- Middle body of a servo motor: holds the wound steel core, joins both ends and carries most of 140 W of loss to its neighbours and the air.
- Datum: axis and front face; depths run rearward. The rear joint is at 81 mm.
- Core: 63.10 mm across, 37.8 long, front at 25, gripped by 0.10 ± 0.015 mm with the tolerances of core and bore taken together. It must hold 5 Nm with the body at 120 °C. A 2 mm cross-pin enters it at depth 43.9, 8.15 off the axis.
- Front neighbour: spigot 61.96 x 6; four M4 screws at 30° and every 90° on a 70 mm circle, reaching 11.6 deep.
- Rear neighbour: spigot 63.96 x 4.2; four M4 screws on a 58 mm square, reaching 8.3 deep.
- A 3 mm dowel at each joint, 244° on the 70 mm circle, stands out 3.
- Customer's M5 screws at 45° on a 75 mm circle: 8.5 mm heads enter behind the front face and need 35 mm of length.
- Room: 70 mm square. 3,000 a year.

The body needs cooling grooves and four screw holes along its length, so I extrude it in 6063-T6. One die then forms five grooves a side and four 3.3 mm corner holes, which only need tapping M4 at the rear. The profile is 70 mm square.

The bore steps 64, 63 and 62 mm from the rear. The core passes the first, grips in the second and stops on a 0.5 mm ledge. With 0.085 mm of grip at the low limit, the fit lasts 0.085 / (63 x 11.5e-6) = 117 K above 20 °C, so it still holds at 120 °C. A hole in one side takes the pin.

Corner reliefs 40.5 mm long let the M5 heads in. Their coves pass 33.0 mm from the axis, which clears an 8.5 mm head by 0.2 mm. Where they overlap the core's seat, 1.5 mm of wall is left.

The model, in CadQuery:

```python
"""Housing."""

import math
import cadquery as cq

FLANGE_T = 9
HOUSING_L = 81
FRAME = 70
LOBE_R = 6
LOBE_AT = FRAME / 2 - LOBE_R
GROOVE_PITCH, GROOVE_W, GROOVE_DEPTH, GROOVE_ROOT = 13, 2.4, 1.1, 0.4
GROOVES = [k * GROOVE_PITCH for k in range(-2, 3)]
SIDES = (0, 90, 180, 270)
BODY_PCD, BODY_ANGLE = 70, 30
LEAD = 0.4
PITCH = {2.5: 0.45, 3: 0.5, 4: 0.7}
DRILL_POINT = 140
DOWEL_D = 3
DOWEL_ANGLE = 244
DOWEL_DEPTH = 9
FRONT_BORE = 62
RELIEF_L, RELIEF_R, RELIEF_AT, RELIEF_FLARE, RELIEF_ROOT = 40.5, 6, 27.6, 7, 1
LOBE_HOLE = 3.3
REAR_BORE = 64
BODY_TAP, BODY_DRILL, LOBE_TAP = 13.5, 16, 12
STATOR_OD = 63
STACK_AT = 34
STATOR_T, STATOR_COUNT = 0.35, 108
STACK_L = STATOR_T * STATOR_COUNT
STACK_MID = STACK_AT + STACK_L / 2
SLOTS = 24
SLOT_HALF = 180 / SLOTS
PIN_D = 2
PIN_L = 6
PIN_Y = STATOR_OD / 2 * math.sin(math.radians(2 * SLOT_HALF))


def polar(r, angle):
    return r * math.cos(math.radians(angle)), r * math.sin(math.radians(angle))


def corners(half):
    return [(half, half), (-half, half), (-half, -half), (half, -half)]


BODY_HOLES = [polar(BODY_PCD / 2, BODY_ANGLE + a) for a in SIDES]
LOBE_HOLES = corners(LOBE_AT)
DOWEL_HOLE = polar(BODY_PCD / 2, DOWEL_ANGLE)


def revolved(points):
    """A round feature, from (r, z) points."""
    return cq.Workplane("XZ").polyline(points).close().revolve(360, (0, 0, 0), (0, 1, 0))


def drilled(d, depth, thread, thread_depth):
    """What a drill, and a tap after it, take out below z = 0; depth is that of the full diameter."""
    point = d / 2 / math.tan(math.radians(DRILL_POINT / 2))
    mouth = [(thread / 2, 0), (thread / 2, -thread_depth), (d / 2, -thread_depth)]
    return revolved([(0, 0), *mouth, (d / 2, -depth), (0, -depth - point)])


def tapped(thread, thread_depth, depth):
    return drilled(thread - PITCH[thread], depth, thread, thread_depth)


def facing_front(tool, point):
    """The tool placed on the face that looks toward the shaft end."""
    return tool.rotate((0, 0, 0), (1, 0, 0), 180).translate((*point, 0))


def groove(offset, width):
    """One V groove in the face x = width / 2, drawn on past the face."""
    x, reach = width / 2, 1 + 1 / GROOVE_DEPTH
    points = [(x + 1, offset - reach * GROOVE_W / 2), (x + 1, offset + reach * GROOVE_W / 2), (x - GROOVE_DEPTH, offset)]
    return cq.Sketch().polygon([*points, points[0]]).vertices("<X").fillet(GROOVE_ROOT)


SEAT_FROM = STACK_AT - FLANGE_T
SEAT_TO = SEAT_FROM + STACK_L
PIN_HOLE = (FRAME / 2, PIN_Y, STACK_MID - FLANGE_T)
HOUSING_BORE = [(REAR_BORE / 2 + LEAD, HOUSING_L), (REAR_BORE / 2, HOUSING_L - 1), (REAR_BORE / 2, SEAT_TO + 1), (STATOR_OD / 2, SEAT_TO),
                (STATOR_OD / 2, SEAT_FROM), (FRONT_BORE / 2, SEAT_FROM), (FRONT_BORE / 2, 1), (FRONT_BORE / 2 + LEAD, 0)]


def relief_path(radius, reach=FRAME / 2 + 3):
    """A cove of that radius and its two flared flanks: start, both ends of the arc, end."""
    x, y = (RELIEF_AT + v for v in polar(radius, 180 - RELIEF_FLARE))
    out = x + (reach - y) * math.tan(math.radians(RELIEF_FLARE))
    return [(out, reach), (x, y), (y, x), (reach, out)]


start, arc_from, arc_to, end = relief_path(RELIEF_R)
arc_mid = tuple(RELIEF_AT + v for v in polar(RELIEF_R, 225))
relief = (
    cq.Workplane("XY")
    .moveTo(*start)
    .lineTo(*arc_from)
    .threePointArc(arc_mid, arc_to)
    .lineTo(*end)
    .lineTo(end[0], start[1])
    .close()
    .extrude(RELIEF_L)
    .faces(">Z")
    .edges("not (>X or >Y)")
    .fillet(RELIEF_ROOT)
)

# The section of the extrusion, less its bore.
housing = (
    cq.Workplane("XY")
    .box(FRAME, FRAME, HOUSING_L, centered=(True, True, False))
    .edges("|Z")
    .fillet(LOBE_R)
    .faces(">Z")
    .workplane(origin=(0, 0, HOUSING_L))
    .pushPoints(LOBE_HOLES)
    .hole(LOBE_HOLE)
)
for g in GROOVES:
    cutter = cq.Workplane("XY").placeSketch(groove(g, FRAME)).extrude(HOUSING_L)
    for side in SIDES:
        housing = housing.cut(cutter.rotate((0, 0, 0), (0, 0, 1), side))

housing = housing.cut(revolved([(0, HOUSING_L), *HOUSING_BORE, (0, 0)]))
for side in SIDES:
    housing = housing.cut(relief.rotate((0, 0, 0), (0, 0, 1), side))

body_hole = tapped(4, BODY_TAP, BODY_DRILL)
for point in BODY_HOLES:
    housing = housing.cut(facing_front(body_hole, point))

housing = housing.cut(
    cq.Workplane("XY", origin=(0, 0, HOUSING_L)).pushPoints(LOBE_HOLES).circle(4 / 2).extrude(-LOBE_TAP)
)

dowel_hole = drilled(DOWEL_D - 0.2, DOWEL_DEPTH, DOWEL_D, DOWEL_DEPTH - 1)
housing = housing.cut(facing_front(dowel_hole, DOWEL_HOLE)).cut(dowel_hole.translate((*DOWEL_HOLE, HOUSING_L)))

housing = housing.cut(cq.Workplane("YZ", origin=PIN_HOLE).circle(PIN_D / 2).extrude(-PIN_L))

result = housing
```
